We need the middle housing of a servo motor, 6,000 a year. It holds the stator, carries its heat away and joins two end brackets. The datum is its front face; the rear bracket's face lies at 140 mm.

- **Stator core:** 122 mm across and 127 long, starting at 7.5 mm. It must not turn under 47.7 N m, with the core at 120 °C and the housing at 110.
- **Brackets:** each has a spigot 122.24 mm across and 4 long, with a 1.5 mm O-ring round it at the joint. Both must run true to the stator's bore. Each has four M5 screws at quarter turns, one 60 mm above the axis and 33.5 left, seen from behind.
- **Mounting screws:** four M8 with 16 mm washers run past the outside, 51.3 mm from both centre planes.

The outside stays within a 130 mm square. Coolant sprays on it; joints are IP67.

An extrusion gives the whole outside in one section: a 130 mm square with hollow corners that leave 8.4 mm round each M8 screw's axis. The alloy is 6063-T6, which extrudes well and conducts heat. Two shallow grooves run along each side.

The bore is 121.8 mm, so the frame is heated and shrunk over the core with 0.2 mm of grip. Aluminium grows more than steel: 122 × (23 × 90 − 12 × 100)×10⁻⁶ = 0.11 mm is lost when hot, and 0.09 remains. On the thinnest wall, 3.2 mm, that still presses at about 2.7 MPa, enough for several hundred N m.

A 120 mm land, 3 mm long, stops the core at its front. The 122.3 mm registers at both ends are turned after shrinking, so that they follow the stator's bore. Each has an O-ring rebate 1.15 mm deep. Outside it, 1.0 mm of metal is left at the hollow corners, the price of the screw room. The M5 threads are blind and 11.5 mm deep, outside the seal.

The model, in CadQuery:

```python
"""Frame."""

import cadquery as cq

LEAD_IN = 0.5
PITCH = {2.5: 0.45, 3: 0.5, 4: 0.7, 5: 0.8}
CORD_ROOM = 1.9
CORD_DEPTH = 1.15
SIDE = 130
RIB_EDGE, RELIEF_R, RIB_R = 41.5, 13, 1  # the hollow corners give room for the mounting screws
GROOVE_OFFSET, GROOVE_W, GROOVE_DEPTH, GROOVE_R = 26, 8, 3, 1.5
TIE = (-33.5, 60)  # first of the four M5 screws at each end
FRAME_AT = 18
REAR_AT = 158
CORE_D = 122
SHEET, SHEETS = 0.5, 254
STACK = SHEET * SHEETS
FRAME_L = REAR_AT - FRAME_AT
FRAME_BORE = CORE_D - 0.2  # shrunk on at 200 C; with the frame at 110 C and the core at 120 C, 0.09 of grip is left
FRAME_LAND_D = 120
FRAME_LAND_L = 3
FRAME_THREAD = 11.5
FRAME_REGISTER_D, REGISTER_EDGE = 122.3, 0.3  # H7, turned true to the stator's bore after shrinking
SPIGOT_L = 4
STACK_GAP = 1.5  # behind the core, which is stacked to height within one sheet
STACK_AT = REAR_AT - SPIGOT_L - STACK_GAP - STACK


def pinwheel(x, y):
    return [(x, y), (-y, x), (-x, -y), (y, -x)]


def corners(length, width):
    return [(a * length / 2, b * width / 2) for a, b in ((1, 1), (-1, 1), (-1, -1), (1, -1))]


def level(points, z):
    return [(x, y, z) for x, y in points]


def drill_depth(d, thread):
    return thread + 2.5 * PITCH[d]


def half_section(points):
    """A closed profile to revolve about Z, from (diameter, z)."""
    return cq.Workplane("XZ").polyline([(d / 2, z) for d, z in points]).close()


def tapped_hole(d, thread):
    """The room of a blind metric thread that runs down from z = 0."""
    core, depth = d - PITCH[d], drill_depth(d, thread)
    return half_section(
        [(0, 0), (d, 0), (d, -thread), (core, -thread), (core, -depth), (0, -depth - 0.18 * core)]
    ).revolve(360, (0, 0, 0), (0, 1, 0))


def grooved_body(radius, length):
    reliefs = (
        cq.Workplane("XY")
        .pushPoints(corners(2 * RIB_EDGE + SIDE, 2 * RIB_EDGE + SIDE))
        .rect(SIDE, SIDE)
        .extrude(length)
        .edges("|Z")
        .fillet(RELIEF_R)
    )
    grooves = (
        cq.Workplane("XY")
        .pushPoints([(SIDE / 2, GROOVE_OFFSET), (SIDE / 2, -GROOVE_OFFSET)])
        .rect(2 * GROOVE_DEPTH, GROOVE_W)
        .extrude(length)
        .edges("|Z")
        .fillet(GROOVE_R)
    )
    body = cq.Workplane("XY").rect(SIDE, SIDE).extrude(length).cut(reliefs)
    for angle in (0, 90, 180, 270):
        body = body.cut(grooves.rotate((0, 0, 0), (0, 0, 1), angle))
    return (
        body.edges("|Z")
        .filter(lambda e: max(abs(e.Center().x), abs(e.Center().y)) > SIDE / 2 - 0.01)
        .fillet(radius)
    )


def frame_mouth():
    """Each end as (diameter, depth): the O-ring's rebate and the register."""
    rebate = FRAME_REGISTER_D + 2 * CORD_ROOM
    return [
        (rebate, 0),
        (rebate, CORD_DEPTH),
        (FRAME_REGISTER_D + 2 * REGISTER_EDGE, CORD_DEPTH),
        (FRAME_REGISTER_D, CORD_DEPTH + REGISTER_EDGE),
        (FRAME_REGISTER_D, STACK_AT - FRAME_AT - FRAME_LAND_L),
    ]


def frame_bore():
    """The turned bore as (diameter, z) from the front: mouth, land, seat of the core with its lead-in, mouth."""
    land = STACK_AT - FRAME_AT
    middle = [
        (FRAME_LAND_D, land - FRAME_LAND_L),
        (FRAME_LAND_D, land),
        (FRAME_BORE, land),
        (FRAME_BORE, land + STACK + LEAD_IN),
    ]
    return frame_mouth() + middle + [(d, FRAME_L - z) for d, z in reversed(frame_mouth())]


bore = half_section([(0, 0), *frame_bore(), (0, FRAME_L)]).revolve(360, (0, 0, 0), (0, 1, 0))
frame = grooved_body(RIB_R, FRAME_L).cut(bore)

hole = tapped_hole(5, FRAME_THREAD)
for point in level(pinwheel(*TIE), FRAME_L):
    frame = frame.cut(hole.translate(point))
for point in level(pinwheel(*TIE), 0):
    frame = frame.cut(hole.rotate((0, 0, 0), (1, 0, 0), 180).translate(point))

result = frame
```
